Under the middle of a 175 mm H-beam hangs a post with two side plates, each 16 mm thick, which pull on the beam's lower chord. This part carries the pull of one side plate up into the beam. It stands inside the beam, on one side of the 8 mm web, directly over that plate. The chords' inner faces are 151 mm apart, and the chords reach 83.5 mm out from the web's face. Fillet welds of 6 mm run along both inner corners. Three such posts, 870 mm long, carry 3.3 t, and the machine tilts them by up to 22° either way along the beam. Level, the pull is about 5 kN; tilted, it swings between a pull of 21 kN and a push of 11 kN. The beam is painted and stays indoors. Make 36 a year.

The lower chord alone would bend where the post pulls on it beside the web. A plate between both chords and the web stops that, so this one fills the half section but for 1 mm at each chord: 83.5 × 149 mm, flush with the chords' edges.

At 22° some 12 kN of the load's 32 kN act sideways, and the post that stands in line takes about half. Its ends are held, so the lever is half its length: 6 kN × 435 / 159 mm between the side plates' middles = 16 kN, on top of 5 kN of weight.

It is 12 mm S355. Along the lower chord 73.5 mm of its edge is left for welding, so 21 kN gives 21,000 / (73.5 × 12) = 24 MPa.

The two corners at the web are cut off by 10 mm. They clear the beam's 6 mm fillet welds, so these don't hold the plate off the web, and no welds cross in the corner. A laser cuts the outline, corners included, in one pass.

A plate exactly as high as the 151 mm gap between the chords wouldn't slide in, since welding draws the chords' edges together a little. So this one is 149 mm high; the fillets bridge the 1 mm left at each chord.

CAD program (build123d, mm):

```python
"""Beam stiffener. The web's face is x = 0, and y runs from chord to chord; the corners at the web clear the beam's welds."""

from build123d import *

BEAM, FLANGE_T, WEB_T = 175, 12, 8
WEB_H = BEAM - 2 * FLANGE_T
STIFFENER_W = (BEAM - WEB_T) / 2
STIFFENER_H = WEB_H - 2  # slides in between the welded chords; the fillets bridge 1 mm at each
SNIPE = 10


def plate(outline, thickness, *holes):
    """A flat piece on z = 0; holes: (diameter, points), through."""
    with BuildPart() as piece:
        with BuildSketch():
            Polygon(*outline, align=None)
            for d, points in holes:
                with Locations(*points):
                    Circle(d / 2, mode=Mode.SUBTRACT)
        extrude(amount=thickness)
    return piece.part


half = [(STIFFENER_W, STIFFENER_H / 2), (SNIPE, STIFFENER_H / 2), (0, STIFFENER_H / 2 - SNIPE)]

result = plate(half + [(x, -y) for x, y in half[::-1]], FLANGE_T)
```
